A rocker on a robot's elbow swings on a shaft that ends inside its hub. Please close that hub against brick dust and keep the grease in.

Datum is the hub's outer face, z outward, in mm. The hub is bored 109.98 (110 N7, so 109.955 to 109.990), as the bearing's outer ring is pressed in there, and has four M6 threads on a 128 circle at 45°, 12 deep; it is 150 across there, with its edge rounded by 4. Inside the bore the bearing's outer ring ends at z = −5.4. The shaft's end plate, 92 across, stands out to z = 8.5, and the heads of its screws to z = 13. Plate and screws turn against your part by the rocker's full swing, so they must not touch it. The cap carries no bearing load. Fresh grease has to be pumped in here through an M6 nipple. 100 a year.

Because the shaft's end plate stands proud of the hub, a flat lid will not do; this has to be a shallow pot. I turn it from C45, spigot side first, and paint it.

The inside is 99.9 across and its floor lies at z = 14. That leaves 3.95 round the end plate and 1 over the screw heads. A lid 6 thick closes it, which brings the cap to 20 high and gives the M6 nipple its thread, on the axis.

A spigot centres the cap in the bore. It is turned to 109.9, +0/−0.1, which leaves 0.055 to 0.19 of play. One of 109.96 would have only 0.02 in a bore of 109.98 and jam in one at the low limit of 109.955. The spigot is kept free of paint, which could fill that play. It reaches 2.5 in and so stays off the bearing ring, whose setting is no business of the cap's. The flange is 144 across, inside the hub's outline. Four counterbores, 12 deep, leave 8 under the heads, so short M6 screws serve and their heads are sunk.

CAD program (OpenSCAD, mm):

```openscad
// Rocker cap.

$fn = 96;

eps = 0.01;

CLEARANCE = 6.6;    // M6
COUNTERBORE = 11;   // M6
SLIP = 0.1;  // off the hub's nominal bore, which is N7 and may be down to 109.955: the spigot is 109.9 +0/-0.1, and bare of paint

SHIM = 0.5;

// the cap uses the hub's nominal bore, its own diameter, the bolt circle and the spigot
pivot_bore = 110;
pivot_cap = 144;
pivot_circle = 128;
pivot_spigot = 3;

CAP = 8;  // left under the screw heads
ROCKER_CAP_HEIGHT = 20;
floor_z = 14;
thread = 6;

// The spigot is SHIM shorter than the pivot's figure, and stays off the bearing ring; no shim lies under this cap.
spigot = pivot_bore - SLIP;
end = SHIM - pivot_spigot;


// From the hub's face, z outward.
module cap_body() {
    inside = spigot / 2 - 5;
    outside = pivot_cap / 2;

    rotate_extrude($fn = 360)
        polygon([
            [inside, end],
            [spigot / 2 - 0.5, end],
            [spigot / 2, end + 0.5],
            [spigot / 2, 0],
            [outside, 0],
            [outside, ROCKER_CAP_HEIGHT - 1.5],
            [outside - 1.5, ROCKER_CAP_HEIGHT],
            [0, ROCKER_CAP_HEIGHT],
            [0, floor_z],
            [inside, floor_z]
        ]);
}

module counterbore() {
    translate([0, 0, -eps])
        cylinder(d = CLEARANCE, h = ROCKER_CAP_HEIGHT + 2 * eps);
    translate([0, 0, CAP])
        cylinder(d = COUNTERBORE, h = ROCKER_CAP_HEIGHT - CAP + eps);
}

module cap_screws() {
    for (a = [45 : 90 : 315])
        rotate([0, 0, a])
            translate([pivot_circle / 2, 0, 0])
                counterbore();
}

module tap_through() {
    translate([0, 0, floor_z - eps])
        cylinder(d = thread, h = ROCKER_CAP_HEIGHT - floor_z + 2 * eps);
}

difference() {
    cap_body();
    cap_screws();
    tap_through();
}
```
